The front wheel of a robotic mower is made from two identical pieces, joined back to back. Please design that piece; we need 60,000 a year.

The axle lies 43 mm above the lawn, in a fork with 48 mm between its legs. The wheel runs on two sealed 608 bearings, 22 mm across and 7 mm wide. Their inner faces stand 22 mm apart, symmetrical about the joint, with a 12 mm sleeve between them. Spacers of the same diameter run from the bearings to the legs.

The wheel carries up to 50 N, rolls at 0.4 m/s and swivels on the spot, so it mustn't cut the turf. Wet clippings shouldn't find pockets in the tread. Thread-forming screws 3.5 × 13 are on the shelf.

Split at its middle plane, the wheel becomes two open shells that leave a straight-pull mould. PP is tough, and wet grass doesn't harm it.

Each half has a radius of 43 mm and is 22 mm wide, so the pair leaves 2 mm to each leg of the fork. A 15 mm radius rounds the shoulder, which lets the wheel swivel without a sharp edge in the turf. Walls are 2.8 mm.

The bearing's seat starts 11 mm from the joint. It is 21.8 mm across at its floor and yields to the 22 mm ring, so it needs no machining.

On a radius of 24 mm stand two screw bosses and, a quarter turn on, two wells with 3 mm floors. Turn one half by 90° and bosses meet wells, so one mould makes both halves. Two screws enter from each side, and the tread stays smooth.

The part in build123d (millimetres):

```python
"""Caster half. Two such halves, a quarter turn apart, are screwed together from both sides; each has the seat of a 608 bearing."""

import math
from build123d import *

CUT = Mode.SUBTRACT
DRAFT = 1
CASTER_SEAT = (21.98, 7)
CASTER_R = 43
CASTER_W = 44
CASTER_SPAN, CASTER_WHEEL_SEAT = 22, 21.8  # between the wheel's two bearings, and their moulded seats, which yield to them
PILOT = {2.9: 2.3, 3.5: 2.8, 4.2: 3.3}


def tan(degrees):
    return math.tan(math.radians(degrees))


def outline(points):
    """A face with straight sides through (x, y) or (x, y, corner radius)."""
    with BuildSketch(mode=Mode.PRIVATE) as sketch:
        Polygon(*[p[:2] for p in points], align=None)
        for radius in {p[2] for p in points if len(p) > 2 and p[2]}:
            fillet([v for v in sketch.vertices() if any(len(p) > 2 and p[2] == radius and math.dist(p[:2], (v.X, v.Y)) < 1e-6 for p in points)], radius)
    return sketch.sketch.face()


def turned(profile, degrees=360):
    """A profile of (radius, z) or (radius, z, corner radius), turned about z."""
    return Solid.revolve(Plane.XZ * outline(profile), degrees, Axis.Z)


def peg(d, z0, z1, draft=DRAFT, bore=0):
    """A round boss or core pin that is d across at its free end z1 and widens toward its root z0."""
    high = abs(z1 - z0)
    return turned([(max(bore / 2 - high * tan(0.6), 0), z0), (d / 2 + high * tan(draft), z0), (d / 2, z1), (bore / 2, z1)])


def boss(screw, z0, z1):
    """A boss for a thread-forming screw that enters at z1, cored to its root."""
    lean = math.copysign(1, z1 - z0)
    mouth, taper = PILOT[screw] / 2 + 0.05, abs(z1 - z0) * tan(0.55)
    return turned([(mouth - taper, z0), (screw + 1.4 * taper, z0), (screw, z1), (mouth + 0.4, z1), (mouth, z1 - lean * 0.6)])


def at(spots, solid):
    return [Pos(*spot) * solid for spot in spots]


CASTER_SCREW_R, CASTER_WALL = 24, 2.8
CASTER_BOSSES, CASTER_WELLS = [(CASTER_SCREW_R, 0), (-CASTER_SCREW_R, 0)], [(0, CASTER_SCREW_R), (0, -CASTER_SCREW_R)]


def caster_body(depth=0):
    r, w = CASTER_R - depth, CASTER_W / 2 - depth
    return turned([(0, 0), (r, 0), (r - 1.5, w, 15 - depth), (0, w)])


side, seat, floor = CASTER_W / 2, CASTER_WHEEL_SEAT / 2, CASTER_SPAN / 2
with BuildPart() as half:
    add(caster_body())
    add(caster_body(CASTER_WALL), mode=CUT)
    add(peg(2 * (seat + CASTER_WALL), side - 1, floor - 2.5))
    add(at(CASTER_BOSSES, boss(3.5, side - 1, 0)) + at(CASTER_WELLS, peg(11.6, side - 1, 0)))
    add(turned([(0, 0), (9.5, 0), (9.5, floor), (seat, floor), (seat + CASTER_SEAT[1] * tan(0.55), floor + CASTER_SEAT[1]), (seat + 0.5, floor + CASTER_SEAT[1] + 1), (seat + 0.6, side), (0, side)]), mode=CUT)
    add(at(CASTER_WELLS, peg(7.4, side, 3)) + at(CASTER_WELLS, peg(3.8, 0, 3, 0)), mode=CUT)

result = half.part
```
